A soft guard lies between the heads of a quadcopter's motor screws and the laminate arm that they clamp. This part must carry the clamping force past the soft material, so that the motor stays tight, and hold the guard on as well. Each M3 button-head screw pulls with about 1 kN and has a small fillet under its 5.7 mm head. Measured from the arm's face, the guard's floor is 2.3 mm thick round the screw, and the ground is at 5 mm; the 1.65 mm high head must stay clear of it. Another hole in the guard, beside each screw, limits the room to 9 mm across. Sixteen go into each craft, where every gram counts, which makes 48,000 a year.

The force has to pass through metal, so the sleeve is a short tube with a flange, turned from 7075-T6 bar. One weighs 0.19 g; sixteen in steel would add more than 5 g to the craft.

Its 6 mm barrel with a 3.2 mm bore stands on 20 mm² of laminate, so 1 kN presses with 50 MPa. A 5 mm barrel would raise that to 86 MPa.

The 7 mm flange is 0.8 mm thick and reaches over the soft floor. From arm to flange the barrel measures 2.1 mm against a floor of 2.3 mm, so the guard is squeezed by 0.2 mm and no more, however hard the screw is tightened. At 2.9 mm overall, the screw head ends 0.45 mm off the ground. A countersink of 3.6 mm clears the fillet under the head.

CAD program (build123d, mm):

```python
"""Screw sleeve."""

from build123d import *

M3_CLEAR = 3.2
SLEEVE_BARREL = 6
SLEEVE_FLANGE_T = 0.8
SCREW_SLEEVE = (7, 2.9, 3.6)
LOW, HIGH = (Align.CENTER, Align.CENTER, Align.MIN), (Align.CENTER, Align.CENTER, Align.MAX)


def sleeve(flange, length, sink):
    """z = 0 bears on the laminate."""
    with BuildPart() as part:
        Cylinder(SLEEVE_BARREL / 2, length, align=LOW)
        with Locations((0, 0, length)):
            Cylinder(flange / 2, SLEEVE_FLANGE_T, align=HIGH)
            CounterSinkHole(M3_CLEAR / 2, sink / 2, counter_sink_angle=90)
    return part.part


result = sleeve(*SCREW_SLEEVE)
```
